Job: carry a servo's half turn to the release cam of a drone's cargo hook.

Take the cam's middle as zero, along the axis. Two bronze bushes with 12.02 mm bores support the shaft, from 4.35 mm to 13.4 mm on either side. The cam between them is 8 mm wide with a 12 mm bore, and a 3 mm spring pin goes through cam and shaft at zero. On one side the servo's collar ends at 16.3 mm. Its 25-tooth output, 5.9 mm over the teeth, reaches in to 12.5 mm. On the far side nothing may stand out beyond 13.4 mm.

The cam pushes back with 165 N; turning takes 1.1 N m, and a jam up to 5 N m. The hook is already bolted together when this goes in, from the far side. The place is damp. 100 a year.

It has to slide through both bushes and the cam after they are assembled, so it has one diameter from end to end: 11.976 mm, which leaves 0.044 mm in the bushes. Both ends are bevelled to find the bores.

It runs from 15.9 mm on the servo's side, 0.4 mm off the collar, to 13.4 mm, flush with the bush. The servo's teeth fit straight into its end, which saves a coupling. The toothed socket is 4 mm deep and takes 3.4 mm of spline, with 0.03 mm of play all round. A 5.4 mm pilot hole runs 3 mm deeper, so the broach has somewhere to push its chips.

About 3 mm of wall stays round the teeth, ample for 5 N m. Stainless 303 resists the damp and turns and broaches easily. The 3 mm cross hole takes the cam's pin.

The part in build123d (millimetres):

```python
"""Hook shaft."""

import math
from typing import NamedTuple
from build123d import *

SERVO_UP = 10
SERVO_COLLAR = 1.6
SERVO_SPLINE = 5.9
CARGO_SHAFT_D = 12
JAW_T = 8
HOOK_GAP = JAW_T + 0.8
HOOK_PLATE_T = 3
CHEEK_Y = HOOK_GAP / 2 + HOOK_PLATE_T
CHEEK_T = 6
CARGO_SERVO_Y = -(CHEEK_Y + CHEEK_T + 14.5)
X = Vector(1, 0, 0)
Z = Vector(0, 0, 1)
PITCH = {3: 0.5, 4: 0.7, 5: 0.8, 6: 1, 8: 1.25}
CORE = {3: 2.5, 4: 3.3, 5: 4.2, 6: 5, 8: 6.8}


def polar(r, degrees):
    return r * math.cos(math.radians(degrees)), r * math.sin(math.radians(degrees))


def point(place, *xyz):
    return (place * Pos(*xyz)).position


def way(place, *xyz):
    return point(place, *xyz) - place.position


class Bore(NamedTuple):
    """A drilled hole. d and depth are the thread's if it is tapped; sink is a countersink's diameter."""
    at: tuple
    along: Vector
    d: float
    depth: float
    kind: str = "plain"  # plain, flat, pointed, recess (over a countersink), reamed, tapped, tapped through
    sink: float = 0

    @property
    def drilled(self):
        return self.depth + 2 * PITCH[self.d] if self.kind == "tapped" else self.depth

    def placed(self, place):
        return self._replace(at=point(place, *self.at), along=way(place, *self.along))

    def mirrored(self):
        return self._replace(at=Vector(self.at) - 2 * X * Vector(self.at).X, along=self.along - 2 * X * self.along.X)


def drill(bores):
    """Cuts the holes into the piece that is being built."""
    tools = []
    for b in bores:
        mouth = Plane(Vector(b.at), z_dir=b.along)
        tools.append(Solid.make_cylinder(b.d / 2, b.depth, mouth))
        if b.kind == "tapped":
            tools.append(Solid.make_cylinder(CORE[b.d] / 2, b.drilled - b.depth, mouth.offset(b.depth)))
        if b.kind == "pointed":
            tools.append(Solid.make_cone(b.d / 2, 0, 0.3 * b.d, mouth.offset(b.depth)))
        if b.sink:
            tools += [Solid.make_cone(b.sink / 2, b.d / 2, (b.sink - b.d) / 2, mouth), Solid.make_cylinder(b.sink / 2, 0.3, mouth.offset(-0.3))]
    add(tools, mode=Mode.SUBTRACT)


def anticlockwise(points):
    return list(points if sum(a[0] * b[1] - a[1] * b[0] for a, b in zip(points, [*points[1:], points[0]])) > 0 else points[::-1])


def outline(points, radii=0):
    """A face through the points, with rounded corners."""
    radii = radii if isinstance(radii, (tuple, list)) else [radii] * len(points)
    with BuildSketch() as shape:
        Polygon(*anticlockwise(points), align=None)
        for corner, r in zip(points, radii):
            if r:
                fillet(shape.vertices().sort_by_distance((*corner, 0))[0], r)
    return shape.sketch


def turned(profile, radii=0):
    """A round piece from its profile of (radius, z)."""
    with BuildPart() as piece:
        revolve(Plane.XZ * outline(profile, radii), Axis.Z)
    return piece.part


def spline_corners(grow=0.0):
    """The servo's 25-tooth output."""
    return [polar(SERVO_SPLINE / 2 + grow - 0.3 * (k % 2), k * 7.2) for k in range(50)]


CAM_PIN_D = 3
HOOK_SHAFT_Z = (CARGO_SERVO_Y + SERVO_UP + SERVO_COLLAR + 0.4, CHEEK_Y + CHEEK_T)
SPLINE_DEPTH, SPLINE_PILOT, SPLINE_PLAY = 4, 5.4, 0.03
HOOK_SHAFT_BORES = [Bore((-CARGO_SHAFT_D / 2, 0, 0), X, CAM_PIN_D, CARGO_SHAFT_D + 1), Bore((0, 0, HOOK_SHAFT_Z[0]), Z, SPLINE_PILOT, SPLINE_DEPTH + 3)]


def hook_shaft_profile():
    r, (low, top) = CARGO_SHAFT_D / 2 - 0.012, HOOK_SHAFT_Z
    return [(0, low), (r - 0.6, low), (r, low + 0.6), (r, top - 0.6), (r - 0.6, top), (0, top)]


with BuildPart() as shaft:
    add(turned(hook_shaft_profile()))
    drill(HOOK_SHAFT_BORES)
    extrude(Plane.XY.offset(HOOK_SHAFT_Z[0]) * outline(spline_corners(SPLINE_PLAY)), SPLINE_DEPTH, mode=Mode.SUBTRACT)

result = shaft.part
```
